Below a camera gimbal's vertical motor, a part must turn with the rotor and reach 55 mm sideways to hold an upright bracket that carries the rest of the head. The rotor offers a 12 mm centring boss 1 mm high, four M2.5 threads on a 19 mm circle, and leads that come down through its middle; the bracket's top end is 16 x 5 mm with two M2.5 threads 9 mm apart across its width. The head weighs 0.26 kg with its centre under the motor's axis, full thrust triples that, and the bracket must shift 2 mm in and out to balance it; one is needed a year.

Because the head's centre lies back under the axis, the bracket twists the outer end of this bar: 0.26 kg x 30 m/s² x 55 mm = 429 N·mm. That end is also where the adjustment cuts it away, so I check the thickness there.

The bar is milled from 6061-T6, 4 mm thick and 20 mm wide, with a 26 mm round hub. Two slots, 2.7 mm wide with 4 mm of travel, give the 2 mm each way. The bracket slides in a channel 16.2 mm wide and 1 mm deep, whose sides guide it while the screws are loose. As the bracket is only 5 mm deep, the 0.2 mm of play still lets it skew by 2.5°, which swings the head's centre 2.4 mm sideways, so it is trued with a square before the screws are tightened. Between the slots and beside them 14.6 mm of width remains, 3 mm thick: 20 MPa, which is low for this alloy.

The 12 mm bore is reamed, since it alone centres the bar on the rotor, and the leads drop through it. The channel is open at the end, so the cutter runs straight out.

The part in CadQuery (millimetres):

```python
"""Pan bar, drawn upside down: z = 0 lies against the rotor, and the face with the channel looks down in use."""

from math import cos, radians, sin
import cadquery as cq

M25_CLEAR = 2.7
LEAD_IN = 0.3
ROTOR_CIRCLE = 19
PAN_BELL_SIZES = (10, 8.5, 12, 2, ROTOR_CIRCLE)
BAR, BAR_HUB, BAR_NECK, BAR_OVERHANG = 4, 26, 20, 6
BRACKET_SCREWS = 9
BRACKET_SEAT = 1
BRACKET_CHANNEL = (16, 16.2)
PAN_REACH = 55
PAN_TRAVEL = 4


def polar(radius, angle):
    return radius * cos(radians(angle)), radius * sin(radians(angle))


def bolt_circle(diameter):
    return [polar(diameter / 2, 45 + 90 * k) for k in range(4)]


def link(hub, neck, length, thickness, corner):
    """A round hub with a neck along +X."""
    arm = cq.Workplane("XY").box(length, neck, thickness, centered=(False, True, False))
    body = cq.Workplane("XY").circle(hub / 2).extrude(thickness).union(arm)
    body = body.edges("|Z").edges("<X").fillet(4)
    return body.edges("|Z").edges(">X").fillet(corner)


def pan_slots():
    return (
        cq.Workplane("XY", origin=(PAN_REACH, 0, 0))
        .rarray(1, BRACKET_SCREWS, 1, 2)
        .slot2D(PAN_TRAVEL + M25_CLEAR, M25_CLEAR)
        .extrude(BAR)
    )


def bracket_channel():
    # open at the bar's end: the roll motor's bracket slides in it for balance
    return (
        cq.Workplane("XY", origin=(PAN_REACH + BAR_OVERHANG, 0, BAR - BRACKET_SEAT))
        .rect(2 * BRACKET_CHANNEL[0], BRACKET_CHANNEL[1])
        .extrude(BRACKET_SEAT)
        .edges("|Z")
        .fillet(3)
    )


pilot = PAN_BELL_SIZES[2] / 2
bar = link(BAR_HUB, BAR_NECK, PAN_REACH + BAR_OVERHANG, BAR, corner=1)
bar = bar.cut(cq.Workplane("XY").circle(pilot).extrude(BAR))
bar = (
    bar.edges("%CIRCLE")
    .filter(lambda e: abs(e.radius() - pilot) < 0.01)
    .chamfer(LEAD_IN)
)
bar = bar.cut(
    cq.Workplane("XY")
    .pushPoints(bolt_circle(ROTOR_CIRCLE))
    .circle(M25_CLEAR / 2)
    .extrude(BAR)
)
bar = bar.cut(bracket_channel()).cut(pan_slots())

result = bar
```
